Design the fixed housing that carries a field robot's driven axle beside its wheel; 160 are needed a year, for mud and washing. Measured along the axle from the tyre's middle, two 30208 taper roller bearings (40 × 80 × 19.75 mm) have their outer faces at 3 and 92 mm, a 52 × 80 × 10 mm lip seal lies wheelward of them, the turning wheel hub ends at -16 mm, and the leg's plate has faces at 105 and 111 mm and a 96.5 mm opening. Beyond the plate a reducer has a 96.1 mm recess, 5.5 mm deep, and a foot with four M12 clearance holes at 45 degrees and two 8 mm dowel holes at 27 degrees, all on a 150 mm circle; the wheel brings 5.9 kN upright and 1.5 kN sideways at 325 mm radius.

A 176 mm flange on a 96 mm barrel would waste much of a solid bar, so I cast it in ductile iron from a simple round pattern and turn it all over.

- **Bearings:** the bore is 79.97 mm, a press fit for the cups. A 5 mm high shoulder between them takes thrust both ways, with the bearings back to back. The same bore runs on to hold the seal.
- **Barrel:** it leaves 8 mm of wall round the cups. It starts at -12 mm, 4 mm clear of the turning hub.
- **Spigot:** the barrel passes through the leg's plate and 4 mm beyond, so it centres the reducer on the bearings' own axis.
- **Flange:** it is 14 mm thick and seats at 105 mm. Four M12 threads take screws that clamp reducer, plate and housing together. The load at the flange is 5.9 × 0.105 + 1.5 × 0.325 = 1.1 kN m, about 5 kN a screw. Two reamed 8 mm holes take the dowels.

The flange's seat, the barrel beyond it, the bore and all the holes stay unpainted: a coat would fill the 0.05 mm gap round the spigot and spoil the press fit. The barrel's far end is open to the bearings, so the flange's seat and the reducer's foot both get liquid gasket, which keeps wash water out.

The part in CadQuery (millimetres):

```python
"""Hub housing."""

from math import cos, radians, sin
import cadquery as cq

lead_in = 1
hub_bearing = (40, 80, 19.75, 18, 16)
hub_seal = (52, 80, 10)
cup_grip = 0.03
leg_web = 105
leg_web_t = 6
dowel = (8, 28)
hub_dowel_angle = 27
spigot_h = 4
axle_low = 3
axle_high = 92
hub_barrel_d, hub_flange_d, hub_flange_t, hub_pcd, hub_screws = 96, 176, 14, 150, 4


def ring(pcd, count, start=0):
    return [(pcd / 2 * cos(radians(start + 360 * k / count)), pcd / 2 * sin(radians(start + 360 * k / count))) for k in range(count)]


hub_dowels = ring(hub_pcd, 2, hub_dowel_angle)


def housing_profile(bearing, seal, low, high, end, barrel_d, flange_d, flange):
    """Outer and inner profile of a housing for two taper rollers, back to back, and a lip seal."""
    start, r, seat, c = low - seal[2] - 5, barrel_d / 2, bearing[1] / 2 - cup_grip / 2, lead_in
    outer = [(r - c, start), (r, start + c), (r, flange[0]), (flange_d / 2 - c, flange[0]), (flange_d / 2, flange[0] + c), (flange_d / 2, flange[1] - c), (flange_d / 2 - c, flange[1]), (r, flange[1]), (r, end - c), (r - c, end)]
    inner = [(seat + c, start), (seat, start + 2 * c), (seat, low + bearing[2]), (seat - 5, low + bearing[2]), (seat - 5, high - bearing[2]), (seat, high - bearing[2]), (seat, end - c), (seat + c, end)]
    return outer, inner


hub_flange = (leg_web - hub_flange_t, leg_web)
hub_profile = housing_profile(hub_bearing, hub_seal, axle_low, axle_high, leg_web + leg_web_t + spigot_h, hub_barrel_d, hub_flange_d, hub_flange)

outer, inner = hub_profile
housing = (
    cq.Workplane("XZ")
    .polyline(outer + inner[::-1])
    .close()
    .revolve(360, (0, 0, 0), (0, 1, 0))
    .copyWorkplane(cq.Workplane("XY", origin=(0, 0, hub_flange[1])))
    .pushPoints(ring(hub_pcd, hub_screws, 45))
    .hole(12, hub_flange_t)
    .pushPoints(hub_dowels)
    .hole(dowel[0], hub_flange_t)
)

result = housing
```
